The front wheels of a robotic mower need a cover that hides the wheel screws, comes off for service without damage, and lets the orange rim show. Make it for 60,000 a year, in full sun.

Use the wheel's axis and z outward from the tyre's middle, in mm. The tyre's face is at z 27.5. The rim's ring has an inner radius of 92.3 at that face, narrowing to 92.2 at a ledge at z 25.1, open inside radius 91. The rim's web lies between z 7.1 and 9.7, with four slots at 90 degrees, from radius 85.8 to 88.7 and 12.6 wide; behind it there is a flat seat out to radius 89.6. Five kite-shaped orange fields, their edges at z 12.5 and their ridges at z 15.5, reach from radius 23 to 79.5, 17.2 wide at radius 56, one of them in line with a slot. Screw heads reach z 9 near the centre. Expect kicks and hedge stems.

ASA keeps its colour in sunlight, and a 2 mm injection-moulded wall gives an even shell. The rim of the cover, radius 92, drops inside the ring with 0.2 to 0.3 mm to spare and lies level with the tyre's face, so stems have no edge to catch. Toward the centre the face sinks to about z 16.5, well clear of the screws.

Five deep pockets narrow down to openings 0.3 mm larger all round than the orange fields, so the rim's own colour shows and nothing is painted.

Four hooks, 12 mm wide and 1.6 mm thick, pass through the slots and catch behind the web with a 0.8 mm barb. Each bends 0.7 mm over 16 mm of length, a strain of 1.5 × 1.6 × 0.7 / 16.3² = 0.6 %, which ASA bears again and again. But a sharp corner at the hook's root, at z 23.3 on the side that is stretched, would raise the strain there two or three times, to between 1.3 and 1.9 %, and repeated removal could crack it. So that corner is rounded to 0.8 mm, half the hook's thickness. Even if only the 15.5 mm below the round bend, the strain is 1.5 × 1.6 × 0.7 / 15.5² = 0.7 %; the round raises it about 1.3 times, to 0.9 %, and ASA bears about 1.1 % repeatedly. The hooks are pressed free from behind the wheel. A small slide forms each hook's ledge, and a 0.5 mm flat on the rim leaves room for the gate's stub.

CAD program (CadQuery, mm):

```python
"""Wheel cover."""

import math
import cadquery as cq

INNER_R = 0.5
GATE_FLAT = 0.5  # room for the stub of a gate on an edge that fits closely


def tan(degrees):
    return math.tan(math.radians(degrees))


def polar(r, degrees):
    return r * math.cos(math.radians(degrees)), r * math.sin(math.radians(degrees))


def both(half):
    """A symmetric anticlockwise outline from the corners (x, y) of its +y half."""
    return [*((x, -y) for x, y in half), *reversed(half)]


def rect(x0, x1, y0, y1):
    return [(x0, y0), (x1, y0), (x1, y1), (x0, y1)]


TYRE_W = 55
RIM_R = 93.5
COVER_R = 92
SPOKES, FACE_Z, POCKET_Z, CENTRE_Z, COVER_HUB = 5, TYRE_W / 2, 12.5, 16.5, 18.5
POCKET = [(19, 5), (60, 15.5), (84, 6.5)]  # (radius, half width) at the cover's face
FACET = [(23, 3), (56, 8.6), (79.5, 4.2)]
RIM_WALL = 2.6
HOOKS, HOOK_R, HOOK_W, HOOK_T, HOOK_BARB = 4, 88.6, 12, 1.6, 0.8  # the cover's, pressed free from behind the wheel


def outline(corners, z=0, inset=0):
    """An anticlockwise polygon at height z, drawn in by inset."""
    p = [cq.Vector(x, y, z) for x, y in corners]
    points = []
    for a, b, c in zip(p[-1:] + p[:-1], p, p[1:] + p[:1]):
        u, v = (b - a).normalized(), (c - b).normalized()
        m, n = cq.Vector(-u.y, u.x, 0), cq.Vector(-v.y, v.x, 0)
        points.append(b + (m + n) * (inset / (1 + m.dot(n))))
    return cq.Wire.makePolygon(points, close=True)


def ruled(*wires):
    return cq.Solid.makeLoft(list(wires), True)


def block(corners, z0, z1, draft):
    """A drafted prism that narrows from z0 to z1."""
    return ruled(outline(corners, z0), outline(corners, z1, abs(z1 - z0) * tan(draft)))


def inside_corners(part, edges):
    """Those of the edges at which two faces meet in a sharp hollow."""

    def hollow(edge):
        middle = edge.positionAt(0.5)
        faces = edge.ancestors(part, "Face").Faces()
        m, n = faces[0].normalAt(middle), faces[-1].normalAt(middle)
        return m.cross(n).Length > 0.5 and part.isInside(middle + (m - n) * 0.01)

    return [edge for edge in edges if hollow(edge)]


def turned(profile):
    """A profile (r, z) revolved about z."""
    return cq.Workplane("XZ").polyline(profile).close().revolve(360, (0, 0, 0), (0, 1, 0))


def kite(shape, z, inset=0):
    return outline(both(shape), z, inset)


def star(r, z):
    return outline([polar(r, k * 360 / SPOKES) for k in range(SPOKES)], z)


def repeated(solid, count):
    """Copies of a solid, evenly spaced about z."""
    return cq.Compound.makeCompound([solid.rotate((0, 0, 0), (0, 0, 1), k * 360 / count) for k in range(count)])


def spoked(solid):
    return repeated(solid, SPOKES)


RIM_WEB = POCKET_Z - 5.4  # inner face of the rim's web


def hooked(solid):
    return repeated(solid, HOOKS)


def cover_facet(depth):
    """A shallow diamond between two pockets, whose V points to the centre."""
    deep = cq.Vector(69.5, 0, FACE_Z - 1.4 - depth)
    corners = [(40, 0, 21.8), (68, -24, FACE_Z + 0.1), (84, 0, FACE_Z), (68, 24, FACE_Z + 0.1)]
    rim = [deep + (cq.Vector(x, y, z - depth) - deep) * 1.15 for x, y, z in corners]
    faces = [
        cq.Face.makeFromWires(cq.Wire.makePolygon([a, b, tip], close=True))
        for tip in (deep, deep + cq.Vector(0, 0, 20))
        for a, b in zip(rim, rim[1:] + rim[:1])
    ]
    return cq.Solid.makeSolid(cq.Shell.makeShell(faces)).fix().rotate((0, 0, 0), (0, 0, 1), 180 / SPOKES)


def shaped(profile, depth):
    """A turned body with the relief of the cover's face, sunk by depth."""
    floor = [(r + d, h + 0.3) for (r, h), d in zip(FACET, (-0.5, 0, 0.5))]
    return (
        turned(profile)
        .cut(ruled(star(19, CENTRE_Z - depth), star(86, FACE_Z - depth + 0.3)))
        .cut(spoked(cover_facet(depth)))
        .union(ruled(star(21.5 - depth, CENTRE_Z - depth - 0.5), star(18 - depth, COVER_HUB - depth)))  # the raised hub
        .cut(spoked(ruled(kite(floor, POCKET_Z - depth * 0.9, -depth * 0.9), kite(POCKET, FACE_Z + 0.5, -depth * 1.1))))
    )


wall, skirt, root, ledge = 2, RIM_R - RIM_WALL - 0.2, FACE_Z - 4.2, RIM_WEB - 0.1

room = shaped(
    [(0, POCKET_Z - 4), (skirt - wall + 0.4, POCKET_Z - 4), (skirt - wall, FACE_Z - wall), (0, FACE_Z - wall)],
    wall,
)
cover = shaped(
    [(0, POCKET_Z - wall), (skirt - 3, POCKET_Z - wall), (skirt - 3, root), (skirt - 0.3, root),
     (skirt, FACE_Z - 2.2), (COVER_R, FACE_Z - 2.2), (COVER_R, FACE_Z - 0.5), (COVER_R - 1, FACE_Z), (0, FACE_Z)],
    0,
).cut(room)


def in_room(edge):
    """Whether a long, high edge lies on the wall's inner side."""
    middle = edge.positionAt(0.5)
    return (
        edge.Length() > 8
        and middle.z > COVER_HUB
        and room.val().distance(cq.Vertex.makeVertex(*middle.toTuple())) < 0.01
    )


inner_edges = inside_corners(cover.solids().val(), cover.edges().filter(in_room).vals())
cover = cover.newObject(inner_edges).fillet(INNER_R * wall)

cover = cover.cut(spoked(ruled(kite(FACET, POCKET_Z + 0.5, -0.3), kite(FACET, POCKET_Z - 4, -0.35))))
cover = cover.cut(
    turned([(10.2, COVER_HUB - 0.5), (11.2, COVER_HUB - 0.5), (11.4, COVER_HUB + 1), (10, COVER_HUB + 1)])
)  # the ring round the centre
cover = cover.cut(block(rect(-COVER_R - 1, GATE_FLAT - COVER_R, -20, 20), root, FACE_Z + 1, draft=0.6))

hook = [(-HOOK_T - 0.15, FACE_Z - 1), (1, FACE_Z - 1), (1, root), (0, root), (0, ledge), (HOOK_BARB, ledge),
        (HOOK_BARB, ledge - 0.6), (-0.4, ledge - 3.4), (0.2 - HOOK_T, ledge - 3.4)]
side = (
    cq.Workplane("XZ")
    .polyline([(HOOK_R + r, z) for r, z in hook])
    .close()
    .extrude(HOOK_W, both=True)
    .edges(cq.selectors.NearestToPointSelector((HOOK_R, 0, root)))
    .fillet(HOOK_T / 2)  # round at the root, where the hook is stretched
    .intersect(block(rect(80, 95, -HOOK_W / 2, HOOK_W / 2), FACE_Z, 0, draft=0.6))
)
cover = cover.union(hooked(side.solids().val()))

result = cover
```
